This bracket closes the rear of a servo motor's frame and carries the rear shaft bearing (1,000 N radial, 120 N from a wave washer) and the encoder, at up to 90 °C in coolant splash. Measured rearward from the frame's end face, with angles anticlockwise from the right as seen from behind, it centres in a 165.40 mm bore and takes four M10 screws on a 182 mm circle at 30° and every 90° on; a steel bearing sleeve, 65 mm outside and 62.015 mm inside, lies from −11.5 to 8.3 mm, and the winding with its links reaches −6 mm outside a 96 mm diameter; near the top its leads, within a 150 mm diameter, come to −0.4 mm between 110° and 131°, and no further than −1 mm elsewhere. At 12.5 mm it offers a flat seat with a 40 mm centring bore and three M3 threads on a 70 mm circle (90°, 210°, 320°) for the encoder, and four M3 threads on a 106 mm circle (from 58°) for a cover whose foot is 98 mm round, with an ear at each screw that makes it 101 mm wide, and whose 41 mm wide neck reaches 66 mm up; make 6,000 a year.

At 6,000 a year, a pressure die casting in A380 pays for its tool and forms the ribs, boss and pads in one shot. It is cast round the steel sleeve, with 5.5 mm of hub outside it.

The plate is 6.5 mm thick, cored to 4 mm between eight ribs so that it fills and cools evenly. Pads bring it to 9.5 mm under the M10 screws. The encoder's boss stands 6 mm above the plate and is hollowed from inside. A 4.2 mm floor behind the sleeve takes the wave washer.

The spigot is drawn at 165.39 mm, 0.01 mm under its bore; within H7/j6 the pair comes out anywhere from 0.014 mm tight to 0.051 mm loose. Its groove leaves 1.2 mm for an O-ring of 1.5 mm cord, a squeeze of a fifth. Spigot and bearing bore are turned in one chucking, which keeps the bearing in line with the frame.

Such a close spigot can stick, so two M6 holes take screws that jack the bracket off.

The part in CadQuery (millimetres):

```python
"""Rear bracket. z = 0 is the frame's end face, z runs rearward and y is up.

A name that ends in _AT is a depth behind the motor's mounting face, which lies 172.5 mm in front of z = 0.
"""

import math
import cadquery as cq

STOCK = 0.5
DRAFT = 1
FLANGE = 180
FLANGE_T = 18
SEAT_H = 1
RIB_T = 4
RIBS = 8
FRAME_W, TAB_W, CORNER_X = 177, 110, 67  # over all, between the relieved corners, where a corner's slope ends
FRAME_AT, FRAME_L = FLANGE_T + SEAT_H, 153.5
BOLT_PCD = 182
BOLT_ANGLE = 30
BOLT_CORE = 8.5
REGISTER_D = 165.4
SPIGOT_D, SPIGOT_IN, SPIGOT_L = REGISTER_D - 0.01, 155, 5.5  # H7/j6, which holds both bearings in line; the bolts draw a tight one home
ORING_D = 163
ORING_GROOVE = 2
ORING_LAND = 1.5
REAR_AT, REAR_T, REAR_WEB = FRAME_AT + FRAME_L, 6.5, 4
PAD_H, PAD_FROM, BOSS_H, EDGE_R = 3, 35.5, 6, 1.5
JACK_ANGLE, JACK_D, MOUTH_BEVEL = 60, 6, 0.5
REAR_HUB_D, REAR_HUB_AT = 76, 161
SLEEVE_D = 65
FOOT_D = 98
FOOT_W = 101
FOOT_EAR = 33
FOOT_HEEL = 24
FOOT_PCD, FOOT_ANGLE = 106, 58
NECK_W = 40.5
NECK_TOP = 66
REAR_BEARING, REAR_BEARING_AT = (30, 62, 16), 162  # 6206
WAVE_H = 2.8
ENCODER_PCD = 70
ENCODER_PILOT = 40
ENCODER_SCREW_ANGLES = (90, 210, 320)  # uneven, so that it fits one way round only and its stored offset to the poles stays true
WAVE_AT = REAR_BEARING_AT + REAR_BEARING[2]
TOP = FRAME_W / 2


def polar(radius, angle):
    return radius * math.cos(math.radians(angle)), radius * math.sin(math.radians(angle))


def bolt_circle(diameter, count, first):
    return [polar(diameter / 2, first + k * 360 / count) for k in range(count)]


BOLTS = bolt_circle(BOLT_PCD, 4, BOLT_ANGLE)
JACK_HOLES = bolt_circle(BOLT_PCD, 2, JACK_ANGLE)
FOOT_HOLES = bolt_circle(FOOT_PCD, 4, FOOT_ANGLE)
ENCODER_HOLES = [polar(ENCODER_PCD / 2, angle) for angle in ENCODER_SCREW_ANGLES]
TAP_DRILL = {3: 2.5, 4: 3.3, 5: 4.2, 6: 5, 10: BOLT_CORE, 12: 10.2}
M3_THREAD = 7
M3_DRILL = 8


def level(z):
    return cq.Workplane("XY", origin=(0, 0, z))


def quarter_turns(x, y):
    """The place (x, y) and its three quarter turns about the origin."""
    return [cq.Location((0, 0, 0), (0, 0, 1), 90 * k) * cq.Location((x, y, 0)) for k in range(4)]


def turned(points):
    """A round piece from the (radius, z) points of its half section."""
    return cq.Workplane("XZ").polyline(points).close().revolve(360, (0, 0, 0), (0, 1, 0))


def blind_thread(size, thread=M3_THREAD, drilled=M3_DRILL):
    """The room of a blind tapped hole that runs from z = 0 toward -z and ends in the drill's point."""
    core = TAP_DRILL[size] / 2
    return turned([(0, 0), (size / 2, 0), (size / 2, -thread), (core, -thread), (core, -drilled), (0, -drilled - 0.6 * core)])


def cross_outline(corner):
    """The square with four relieved corners that frame and rear bracket share."""
    quarter = [(TOP, TAB_W / 2), (CORNER_X, TAB_W / 2), (TAB_W / 2, CORNER_X), (TAB_W / 2, TOP)]
    points = [quarter_turns(*p)[k].toTuple()[0] for k in range(4) for p in quarter]
    return cq.Sketch().polygon([*points, points[0]]).vertices().fillet(corner)


def spigot_profile(face, way):
    """A bracket's spigot with its O-ring groove as (radius, z), from its free end to the face that the frame bears on."""
    r, groove = SPIGOT_D / 2, face + way * ORING_LAND
    return [(r - 0.5, face + way * SPIGOT_L), (r, face + way * (SPIGOT_L - 0.8)), (r, groove + way * ORING_GROOVE), (ORING_D / 2, groove + way * ORING_GROOVE),
            (ORING_D / 2, groove), (r, groove), (r, face)]


def turned_away(points, reach, beyond):
    """All that lies outside a turned outline: out to the radius reach, and on to the level beyond."""
    return turned([(points[0][0], beyond), *points, (reach, points[-1][1]), (reach, beyond)])


CORNER_REACH = FLANGE * 0.7


def foot_outline():
    """The pinwheel foot of the encoder cover, with the neck."""
    return (
        cq.Sketch()
        .circle(FOOT_D / 2)
        .push(quarter_turns(FOOT_W / 4, (FOOT_HEEL - FOOT_EAR) / 2))
        .rect(FOOT_W / 2, FOOT_HEEL + FOOT_EAR)
        .reset()
        .push([(0, NECK_TOP / 2)])
        .rect(NECK_W + 0.5, NECK_TOP)
        .reset()
        .clean()
        .vertices()
        .fillet(1.5)
    )


REAR_FACE = REAR_T + BOSS_H
REAR_HUB_END = REAR_HUB_AT - REAR_AT
REAR_FLOOR = WAVE_AT + WAVE_H - REAR_AT


def rear_bracket_casting():
    rim, hub, web = SPIGOT_D / 2 + STOCK, REAR_HUB_END - STOCK, REAR_T - REAR_WEB

    pad_w, pad_h = TOP - CORNER_X, TAB_W / 2 - PAD_FROM
    pad_outlines = (
        cq.Sketch()
        .push(quarter_turns(CORNER_X + pad_w / 2, PAD_FROM + pad_h / 2))
        .rect(pad_w, pad_h)
        .reset()
        .vertices()
        .fillet(2)
    )
    pads = level(-STOCK).placeSketch(pad_outlines).extrude(REAR_T + PAD_H + STOCK, taper=DRAFT).faces(">Z").edges().fillet(1)

    ring = [(REAR_HUB_D / 2, hub), (REAR_HUB_D / 2 + 0.7, REAR_FLOOR), (FOOT_D / 2 - 5, REAR_FLOOR), (FOOT_D / 2 - 4.5, web),
            (SPIGOT_IN / 2 - 0.5, web), (SPIGOT_IN / 2, -SPIGOT_L - STOCK), (SPIGOT_IN / 2, hub)]
    ring_section = cq.Sketch().polygon([*ring, ring[0]]).vertices(">>Y or >>Y[-2]").fillet(1.5)
    # the boss is cored out under its flats and under the neck
    core_w, core_h = FOOT_W / 5, FOOT_HEEL + FOOT_EAR - 3 * REAR_WEB - 1
    neck_from, neck_to = FOOT_D / 2 - 5, NECK_TOP - REAR_WEB
    cores = (
        cq.Sketch()
        .push(quarter_turns(FOOT_W / 2 - REAR_WEB + 0.5 - core_w / 2, FOOT_HEEL - REAR_WEB - core_h / 2))
        .rect(core_w, core_h)
        .reset()
        .circle(REAR_HUB_D / 2 + 2, mode="s")
        .push([(0, (neck_from + neck_to) / 2)])
        .rect(NECK_W - 2 * REAR_WEB, neck_to - neck_from)
        .reset()
        .clean()
        .vertices()
        .fillet(1.5)
    )
    ribs = (
        cq.Workplane("YX", origin=(0, 0, REAR_FLOOR + 1))
        .polarArray((REAR_HUB_D + SPIGOT_IN) / 4, 0, 360, RIBS)
        .rect((SPIGOT_IN - REAR_HUB_D) / 2 + 4, RIB_T)
        .extrude(REAR_FLOOR + 2, taper=3 * DRAFT)
    )
    hollow = (
        cq.Workplane("XZ")
        .placeSketch(ring_section)
        .revolve(360, (0, 0, 0), (0, 1, 0))
        .union(level(web - 1).placeSketch(cores).extrude(REAR_FLOOR - web + 1, taper=4 * DRAFT))
        .cut(ribs)
    )

    def at_pad_foot(edge):
        """Whether the edge is one where a pad rises from the plate or from its rounded rim."""
        middle = edge.positionAt(0.5)
        if not REAR_T - EDGE_R + 0.1 < middle.z < REAR_T + 0.01:
            return False
        return pads.val().distance(cq.Vertex.makeVertex(*middle.toTuple())) < 0.01

    casting = (
        level(-STOCK)
        .placeSketch(cross_outline(2))
        .extrude(REAR_T + STOCK, taper=DRAFT)
        .faces(">Z")
        .edges()
        .fillet(EDGE_R)
        .union(pads)
    )
    casting = casting.edges().filter(at_pad_foot).fillet(EDGE_R)
    casting = casting.union(level(REAR_T).placeSketch(foot_outline()).extrude(BOSS_H, taper=1.5 * DRAFT))
    plate = casting.faces("|Z").filter(lambda f: abs(f.Center().z - REAR_T) < 0.1).val()
    casting = casting.newObject(plate.innerWires()[0].Edges()).fillet(EDGE_R)
    spigot_and_hub = turned([(0, -STOCK), (rim + 0.2, -STOCK), (rim, -SPIGOT_L - STOCK), (REAR_HUB_D / 2 + 4, -SPIGOT_L - STOCK),
                             (REAR_HUB_D / 2 + 4, hub), (0, hub)])
    return casting.union(spigot_and_hub).cut(hollow)


spigot = spigot_profile(0, -1)
seat, pilot = SLEEVE_D / 2, ENCODER_PILOT / 2
bore = turned([(0, REAR_HUB_END - 1), (seat, REAR_HUB_END - 1), (seat, REAR_FLOOR), (pilot, REAR_FLOOR), (pilot, REAR_FACE - MOUTH_BEVEL),
               (pilot + MOUTH_BEVEL + 1, REAR_FACE + 1), (0, REAR_FACE + 1)])
thread = blind_thread(3).val()

result = (
    rear_bracket_casting()
    .cut(turned_away([(0, REAR_HUB_END), (SPIGOT_IN / 2 - 3, REAR_HUB_END), (SPIGOT_IN / 2 - 3, spigot[0][1]), *spigot], CORNER_REACH, -2 * REAR_FACE))
    .cut(bore)
    .copyWorkplane(level(REAR_T + PAD_H))
    .pushPoints(BOLTS)
    .hole(11)
    .copyWorkplane(level(REAR_T))
    .pushPoints(JACK_HOLES)
    .cskHole(JACK_D, JACK_D + 2 * MOUTH_BEVEL, 90)  # for the screws that jack the bracket off
    .copyWorkplane(level(REAR_FACE))
    .pushPoints(FOOT_HOLES + ENCODER_HOLES)
    .cutEach(lambda loc: thread.moved(loc), True)
)
```
